The fork of a wrench is split lengthwise, and one screw draws its halves together so that the arms grip a swivelling head. Depths run from the slit's mid-plane.

- Slit: 0.8 mm wide.
- Head side: 7 mm counterbore with its seat at 3.7 mm, then a 5.3 mm bore as far as the slit. The fork's round outside lies at 7.25 mm.
- Far side: M5 thread from the slit to the outside, also at 7.25 mm.
- Clamping force about 600 N, set once with a key.
- The halves try to slide on each other at every stroke, 50,000 times at 15 N m on the wrench and once at 62 N m. The screw has to key them.
- Nothing may stand out to catch a sleeve. Oil and damp.
- 8,000 a year.

Clamping alone would be easy: 600 N on an M5 thread is 600 / 14.2 = 42 MPa. Keying the halves is the harder job.

A 5.2 mm shoulder therefore fills the 5.3 mm bore with 0.1 mm of play. It is 3 mm long and ends 0.3 mm before the slit, so it never bottoms on the tapped half as the slit closes. From there the M5 thread crosses the slit and is bent at each stroke. I estimate 220 MPa in it at 15 N m, still to be tested.

The same sideways working would turn so lightly drawn a screw loose, and the head would lose its grip. The bare thread has nothing against that, so both threads are degreased and thread locker goes on before the screw is set.

The shank is 10.6 mm long and ends 0.35 mm inside the fork's far surface. The head, 6.8 by 3 mm, sits in the counterbore below the fork's crown; at the low sides its rounded rim stands out 0.2 mm. A 3 mm hexagon socket, 1.8 mm deep, leaves 1.2 mm of head under it.

42CrMo4, cold headed with the thread rolled, then hardened and blackened.

CAD program (OpenSCAD, mm):

```openscad
/* Clamp screw. Z = 0 is the head's seat, 3.7 mm from the slit's mid-plane; the shank runs to -Z, across the slit. */

$fn = 96;

FIT = 0.1;
KEY = 3;
CLAMP_BORE = 5.3;

// Fitting: degrease this thread and the tapped one, then put on thread locker before the screw is set
head_d = 6.8;
height = 3;
socket_depth = 1.8;
shoulder_d = CLAMP_BORE - FIT;
plain = 3;
m = 5;
length = 10.6;  // its shank

head = head_d / 2;
shoulder = shoulder_d / 2;
r = m / 2;
tip = -length;
head_fillet = 0.3;
eps = 0.01;

module socket() {
    translate([0, 0, height - socket_depth])
        cylinder(d = KEY / cos(30), h = socket_depth + eps, $fn = 6);
}

module body() {
    rotate_extrude()
        polygon(concat(
            [[0, height]],
            [for (i = [0 : 24]) let (a = 90 - i * 90 / 24)
                [head - head_fillet + head_fillet * cos(a),
                 height - head_fillet + head_fillet * sin(a)]],
            [[head, 0], [shoulder, 0], [shoulder, -plain],
             [r, -plain], [r, tip + r / 5], [r - r / 5, tip], [0, tip]]
        ));
}

difference() {
    body();
    socket();
}
```
